- A valve reports "open" and "shut" through two microswitches. This part rides on the piston rod and presses one roller lever at each end of the 24 mm stroke.
- Heights count from the rod's axis.
- Rod: an M3 hole across it, with a flat 5 mm wide at 5 mm height.
- Housing: the part stands out through a slot 6 mm wide. It must go in and come out through this slot, as the housing can't leave the rod otherwise.
- Rollers: 4.8 mm in diameter; the underside is at 24.1 mm when free. A lever must be lifted at least 0.5 mm.
- At the shut stop, the roller's centre is 2.5 mm ahead of the striker's axis and at 27.6 mm height. The lever must still be rising there, so that the switch can be set to trip at the very end.
- 80,000 cycles in air, 600 pieces a year.

The part has to be fitted from outside, through a narrow slot, so it is a slim screw: a 4 mm pin with an M3 thread, turned from 304L. In the 6 mm slot it has 1 mm free on each side.

The pin stands 21 mm above the rod's flat, which puts its tip at 26 mm. It can lift a roller by 26 − 24.1 = 1.9 mm, well over the 0.5 mm needed.

The tip is a dome of 2 mm radius. At the shut stop the roller touches it 35° short of the top and is still climbing, so the last few tenths of the stroke still move the lever. With a flat tip the lever would stop rising once the roller was on top.

A relief of 2.3 mm diameter behind the thread lets the shoulder sit square on the flat. A slot across the dome, 0.8 mm wide and 1.2 mm deep, takes a screwdriver from outside.

CAD program (CadQuery, mm):

```python
"""Striker. Screwed into the rod with thread lock; it presses one switch at each end of the stroke.
z = 0 is the shoulder, on the rod's flat, 5 mm above the rod's axis."""

import math

import cadquery as cq

EDGE = 0.4
STRIKER_D = 4
STRIKER_L = 21
STRIKER_THREAD = 5
STRIKER_RELIEF = (2.3, 1.1)
DRIVER_SLOT = (0.8, 1.2)

neck, relief = STRIKER_RELIEF
slot_width, slot_depth = DRIVER_SLOT
radius = STRIKER_D / 2
shoulder = STRIKER_L - radius

body = (
    cq.Workplane("XZ")
    .moveTo(0, -STRIKER_THREAD)
    .lineTo(3 / 2 - EDGE, -STRIKER_THREAD)
    .lineTo(3 / 2, EDGE - STRIKER_THREAD)
    .lineTo(3 / 2, -relief)
    .lineTo(neck / 2, -relief)
    .lineTo(neck / 2, 0)
    .lineTo(radius, 0)
    .lineTo(radius, shoulder)
    .threePointArc(
        (radius * math.sqrt(0.5), shoulder + radius * math.sqrt(0.5)),
        (0, STRIKER_L),
    )
    .close()
    .revolve(360, (0, 0), (0, 1))
)

# screwdriver slot
slot = (
    cq.Workplane("XY", origin=(0, 0, STRIKER_L - slot_depth))
    .box(STRIKER_D, slot_width, slot_depth, centered=(True, True, False))
)

result = body.cut(slot)
```
